A drone's folding fin turns between two of these plates, which also carry the plate that holds both tailplanes; they stand inside a plywood case 24 mm wide, with the fin's 6 mm tang and its washers between them. The fin folds forward by 92°, and its root, 17 mm thick and 21 mm from the pivot, must then lie clear ahead of both plates. From the fin's pivot, forward and up, M4 bolts pass at (0, 0), (10.4, −46.4) and (−14, −92), a 5 mm lock pin at (14.5, −7.5) that must fit closely, and the tailplanes' plate rests at a height of 16 mm, held to each cheek by M3 screws from above at 14, 32 and 50 mm behind the pivot. The tailplanes pull up or down with 130 N, 100 mm behind the pivot, and 48 are needed a year.

The plate must take screws in its top edge, so thickness comes first. At 6 mm, an M3 thread has 1.5 mm on each side, and the pair still leaves 12 mm for tang and washers. I laser-cut it from 6061.

When the tail lifts, its plate pries about its front end at the pivot. The two rear screws then share 130 × 100 × 50 / (50² + 32² + 14²) = 175 N, or 87 N each. The threads are 8 mm deep, which is ample.

The outline follows the load: a long top edge under the screws, a body round pivot and stop bolt, and an arm that narrows to 14 mm at the lowest bolt. A 22 mm hole lightens the body. The bolt holes are 4.1 mm, close on M4. The pin's hole is reamed to 5 H7 at assembly, with the fin on its stop. Only 2.1 mm of metal remains ahead of it.

The part in CadQuery (millimetres):

```python
"""Fin cheek."""

import math
import cadquery as cq

TAIL_PLATE_Z = 27
TAIL_PLATE_SCREWS = (-900, -882, -864)
FIN_PIVOT, FIN_FOLD = (-850, 11), math.radians(92)  # the pivot in the drone's axes, forward and up, and the fold
TANG_X = (14, 42)
CHEEK_T = 6
FIN_SLEEVE_D = 8
CHEEK_HOLE = 4.1
CHEEK_THREAD = 8
CHEEK_WINDOW = (1, -26, 22)
STOP_X, STOP_Y = TANG_X[1] + FIN_SLEEVE_D / 2, 12
FIN_STOP = (
    STOP_X * math.cos(FIN_FOLD) + STOP_Y * math.sin(FIN_FOLD),
    STOP_Y * math.cos(FIN_FOLD) - STOP_X * math.sin(FIN_FOLD),
)
FIN_BOLTS = ((0, 0), FIN_STOP, (-14, -92))  # pivot, folded stop, spring anchor
FIN_PIN_AT = (14.5, -7.5)
FIN_PIN_HOLES = {"cheek": 5, "tang": 5, "case": 5.5, "deck": 7}


def outline(corners, thickness):
    """A plate, centred on XY, through (x, y) or (x, y, radius) corners."""
    plate = cq.Workplane("XY").polyline([c[:2] for c in corners]).close().extrude(thickness / 2, both=True)
    for corner in corners:
        if len(corner) > 2:
            at = cq.selectors.NearestToPointSelector((*corner[:2], 0))
            plate = plate.edges("|Z").edges(at).fillet(corner[2])
    return plate


CHEEK_TOP = TAIL_PLATE_Z - FIN_PIVOT[1]


def make_fin_cheek():
    cheek = outline([(-55, CHEEK_TOP), (10, CHEEK_TOP), (19.5, 4, 6), (17.5, -53, 6), (3, -56, 8), (-7, -99, 6), (-21, -99, 6), (-14, -40, 20), (-22, 2, 6), (-55, 3, 3)], CHEEK_T)
    cheek = (
        cheek.faces(">Z").workplane(origin=(0, 0, 0))
        .pushPoints(FIN_BOLTS).hole(CHEEK_HOLE)
        .pushPoints([FIN_PIN_AT]).hole(FIN_PIN_HOLES["cheek"])
        .pushPoints([CHEEK_WINDOW[:2]]).hole(CHEEK_WINDOW[2])
    )
    screws = (
        cq.Workplane("XZ", origin=(0, CHEEK_TOP, 0))
        .pushPoints([(x - FIN_PIVOT[0], 0) for x in TAIL_PLATE_SCREWS])
        .circle(3 / 2)
        .extrude(CHEEK_THREAD)
    )
    return cheek.cut(screws)


result = make_fin_cheek()
```
